Design the conductor that leads 20 A from the trip coil to the load lug in each pole of a three-pole breaker, 300,000 a year. Distances run from the middle of the panel screws toward the load end, and heights from the panel: the coil's bared 2.5 mm copper wire lies crosswise at 47 mm with its underside at 19.5 mm height, and the lug, centred at 64 mm and 15 mm long, accepts a strap up to 12.4 × 3.2 mm, clamps the wire on it at the same height and has a 3.4 mm hole in its floor. The base gives a seat at 16.5 mm height from 48.3 to 56 mm; a bimetal that feeds the coil has its face at 44.4 mm and must not be touched, in air at 40 °C and also during a 25 kA fault.

Coil wire, seat and lug lie in one line, and their heights ask for no bend, so a flat bar is enough. I blank it from copper 3 mm thick and 12 mm wide, which fits the lug and bridges from the seat to the level of the coil wire.

It starts at 45.5 mm, 1.1 mm from the bimetal. If they touched, the current would bypass the coil and a short circuit would no longer trip the breaker at once.

The fixing screw passes through a 3.2 mm hole at 51.3 mm. There its 5.5 mm head just clears the coil wire, by 0.3 mm. The hole leaves 26.4 mm² of copper, so the current density is 20/26.4 = 0.8 A/mm², and the bar also carries the coil's heat out to the wire.

An M3 thread at 64 mm takes a screw from below through the lug's floor, which keeps the lug in place before any wire is clamped. Both holes are drilled, and the bar is silver plated for its contact with the wire.

The model, in build123d:

```python
"""Load strap. The distances toward the load end run along -y."""

from build123d import *

CUT = Mode.SUBTRACT
CLEAR = 3.2
PAD_Z = 19.5
STRAP_W = 12
STRAP_T = 3
STRAP_END = 69
LUG_Y = 64
STRAP_THREAD = 3
STRAP_SCREW_Y = 51.3
LOAD_END = -45.5
SEAT_Z = PAD_Z - STRAP_T


def outline(*corners, mirrored=False, mode=Mode.ADD):
    """A polygon of (u, v) or (u, v, radius) corners; mirrored adds its other half."""
    if mirrored:
        corners += tuple((-u, *rest) for u, *rest in reversed(corners) if u)
    face = Face(Wire.make_polygon([c[:2] for c in corners]))
    for u, v, *r in corners:
        if r:
            face = face.fillet_2d(r[0], [face.vertices().sort_by_distance((u, v))[0]])
    add(face if face.normal_at().Z > 0 else -face, mode=mode)


def holes(d, *places):
    with Locations(*places):
        Circle(d / 2, mode=CUT)


with BuildPart() as part:
    with BuildSketch(Plane.XY.offset(SEAT_Z)):
        outline((STRAP_W / 2, -STRAP_END, 1.5), (STRAP_W / 2, LOAD_END, 1.5), mirrored=True)
        holes(STRAP_THREAD, (0, -LUG_Y))
        holes(CLEAR, (0, -STRAP_SCREW_Y))
    extrude(amount=STRAP_T)

result = part.part
```
